This part receives a drone's cargo hook as it is winched home.

Datum: the winch plate's top face, on the line's vertical axis; x across, y aft, z up. The 3 mm plate has a 30.4 mm hole here and screw holes at x ±19, y ±9.
- The line arrives from the front at z 82, 11.5° toward +x, and turns down over a 12 mm pulley with a 5 mm hub and a 3 x 16 mm axle.
- A line cutter mounts 14 mm before the axis, with screws 15 mm below the line, ±4 mm.
- The flat hook, 3.4 x 24 mm, narrows to 16 mm above its shoulders. It comes up at any heading and must finish across x, shoulders at z 58, tip below z 70.5.
- The cargo's 16 mm stud ends at z 4.
- A 4 mm latch pin crosses at z 15, from the front, 28° toward +x.

Line pull is 45 N. A frame stands 11 mm behind the axis above z 80. Damp air; 40 yearly.

The hook arrives at any heading, so the dock must turn it without power. Its 30 mm nose goes down through the plate and ends in a chisel with 50° flanks. The hook's shoulders ride up them and turn until they meet the slot. Their path eases from 50° to about 35° there, still too steep for friction to hold. Flat shoulders, 3.4 mm thick, would rest on the chisel's two crests within about 11° of fore and aft, and nothing would turn them. So I ask the hook's designer to bevel them at 45° from both faces, 1.7 mm deep, to a sharp ridge along their middle, which finishes at z 58. The bevels slide off the crests, as 45° is steeper than the 35° at the slot; only a ridge exactly on the crests can balance, until the slightest turn tips it off. The dock depends on these bevels: without them it doesn't turn a hook from every heading. That slot narrows from 10 to 4 mm and is 25 mm wide; a 17 x 4 mm pocket above takes the hook's tip.

Slots, skewed bores and pulley head cross inside one body, so I print it in tough resin.

A 12 mm thick flange takes four screws from below. The 31 x 12 mm tower carries the pulley. The line's 45 N acts 60 mm above the tower's root: 2.7 N m, or about 4 MPa with the slot taken out. A 17 mm bore admits the stud, and a 4.3 mm bore guides the latch pin on both sides of the hook. Pulley, axle and cutter all mount on this part, so the line stays on the slot's axis.

The model, in build123d:

```python
"""Dock. The hook's shoulders ride up its chisel nose and turn the cargo square;
the slot then leads the hook home. It also guides the latch pin, and carries sheave and cutter."""

from math import radians, tan
from build123d import *

FLOOR_Z = 298
GEARMOTOR_L = 70
WINCH_FLANGE_H = 3
DRUM_W = 18
DRUM_Z = FLOOR_Z + GEARMOTOR_L + WINCH_FLANGE_H + DRUM_W / 2
LINE_SKEW = 11.5
SHEAVE_D = 12
SHEAVE_R = 5.5
SHEAVE_HUB = 5
SHEAVE_AXLE = (3, 16)
CUTTER_AT = 14
CUTTER_SCREWS = [(15, -4), (15, 4)]
DOCK_FLANGE, DOCK_SCREWS, DOCK_TOWER = (46, 28, 12), (19, 9), (31, 12)
DOCK_NOSE_D, DOCK_NOSE_Z, DOCK_CAM, DOCK_BORE, DOCK_BORE_Z, DOCK_SLOT = 30, 276, 50, 17, 304.5, (25, 4)
HOOK_PILOT = 16
HOOK_Z = 296
HOOK_SHOULDER = 60  # to the ridge between the shoulders' bevels
LATCH_SKEW = 28
PIN_Z = 313
PIN_GUIDE = 4.3
X, Y, Z = Vector(1, 0, 0), Vector(0, 1, 0), Vector(0, 0, 1)
CUT, KEEP = Mode.SUBTRACT, Mode.INTERSECT
SIDES = (-1, 1)
FRONT_VIEW = Plane((0, 0, 0), x_dir=X, z_dir=-Y)


def tand(angle):
    return tan(radians(angle))


def corners(a, b):
    return [(sa * a, sb * b) for sa in SIDES for sb in SIDES]


def at(point, way=Z):
    return Plane(origin=point, z_dir=way).location


def rod(point, way, d, length, mode=Mode.ADD):
    with Locations(at(point, way)):
        Cylinder(d / 2, length, align=(Align.CENTER, Align.CENTER, Align.MIN), mode=mode)


def drill(point, way, d, depth):
    rod(point, way, d, depth, CUT)


def outline(points, plane=Plane.XY):
    """A closed sketch through points; a third number rounds that corner."""
    with BuildSketch(plane) as sketch:
        Polygon(*[p[:2] for p in points], align=None)
        for u, v, r in (p for p in points if len(p) > 2 and p[2]):
            fillet(sketch.vertices().sort_by_distance((u, v, 0))[0], r)
    return sketch.sketch


def rectangle(u0, u1, v0, v1, r=0):
    return [(u0, v0, r), (u1, v0, r), (u1, v1, r), (u0, v1, r)]


def centred(width, length, r=0):
    return rectangle(-width / 2, width / 2, -length / 2, length / 2, r)


def both_ways(half):
    """An outline and its mirror image across the v axis."""
    return [*half, *[(-p[0], *p[1:]) for p in reversed(half)]]


def prism(points, start, end, plane=Plane.XY, mode=Mode.ADD):
    extrude(outline(points, plane.offset(start)), end - start, dir=plane.z_dir, mode=mode)


def across(points, x0, x1, mode=Mode.ADD):
    """A (y, z) outline from x0 to x1."""
    prism(points, x0, x1, Plane.YZ, mode)


def along(points, y0, y1, mode=Mode.ADD):
    """An (x, z) outline from y0 to y1."""
    prism(points, -y1, -y0, FRONT_VIEW, mode)


LINE_PLAN, LATCH_PLAN = Rot(0, 0, LINE_SKEW), Rot(0, 0, LATCH_SKEW)
LINE_H = DRUM_Z - FLOOR_Z
SHEAVE_AT = LINE_PLAN * at((0, -SHEAVE_R, LINE_H - SHEAVE_R), X)
CUTTER_FACE = LINE_PLAN * Plane((0, -CUTTER_AT, LINE_H), x_dir=-Z, z_dir=-Y).location

nose, r, (slot_w, slot_t) = DOCK_NOSE_Z - FLOOR_Z, DOCK_NOSE_D / 2, DOCK_SLOT
valley, shoulder = nose + DOCK_BORE / 2 * tand(DOCK_CAM), HOOK_Z + HOOK_SHOULDER + 1.5 - FLOOR_Z
half, thick, tip, head = DOCK_TOWER[0] / 2, DOCK_TOWER[1] / 2, shoulder + 11, Plane(LINE_PLAN)
with BuildPart() as part:
    rod((0, 0, nose), Z, DOCK_NOSE_D, -nose)
    along([(0, nose), (2 * r, nose + 2 * r * tand(DOCK_CAM)), (-2 * r, nose + 2 * r * tand(DOCK_CAM))], -2 * r, 2 * r, KEEP)
    prism(centred(*DOCK_FLANGE[:2], 4), 0, DOCK_FLANGE[2])
    prism(centred(2 * half, 22, 3), 0, PIN_Z - FLOOR_Z + 7)
    along(both_ways([(half, 0), (half, shoulder + 3), (half - 4, tip + 3)]), -thick, thick)
    prism([(-CUTTER_AT, LINE_H + 2), (7, LINE_H + 2), (4, shoulder - 14), (-4, shoulder - 14), (-CUTTER_AT, shoulder)],
          -SHEAVE_AXLE[1] / 2, SHEAVE_AXLE[1] / 2, Plane((0, 0, 0), x_dir=head.y_dir, z_dir=head.x_dir))
    drill((0, 0, nose), Z, DOCK_BORE, DOCK_BORE_Z - DOCK_NOSE_Z)
    across(both_ways([(5, nose), (5, valley - 1), (slot_t / 2, valley + 4), (slot_t / 2, shoulder)]), -slot_w / 2, slot_w / 2, CUT)
    prism(centred(HOOK_PILOT + 1, slot_t), shoulder, tip, mode=CUT)
    drill((0, 0, 0), Z, 7, tip + 1)
    prism(rectangle(-SHEAVE_HUB / 2 - 0.1, SHEAVE_HUB / 2 + 0.1, -CUTTER_AT, 2), LINE_H - SHEAVE_R - SHEAVE_D / 2 - 1, LINE_H + 2, head, CUT)
    axle, latch, cutter = Plane(SHEAVE_AT), Plane(LATCH_PLAN).y_dir, Plane(CUTTER_FACE)
    drill(axle.origin - axle.z_dir * half, axle.z_dir, SHEAVE_AXLE[0] + 0.05, 2 * half)
    drill(Z * (PIN_Z - FLOOR_Z) - latch * 20, latch, PIN_GUIDE, 40)
    for spot in CUTTER_SCREWS:
        drill(cutter.from_local_coords(spot), -cutter.z_dir, 2.3, 7)
    for x, y in corners(*DOCK_SCREWS):
        drill((x, y, 0), Z, 2.3, DOCK_FLANGE[2])

result = part.part
```
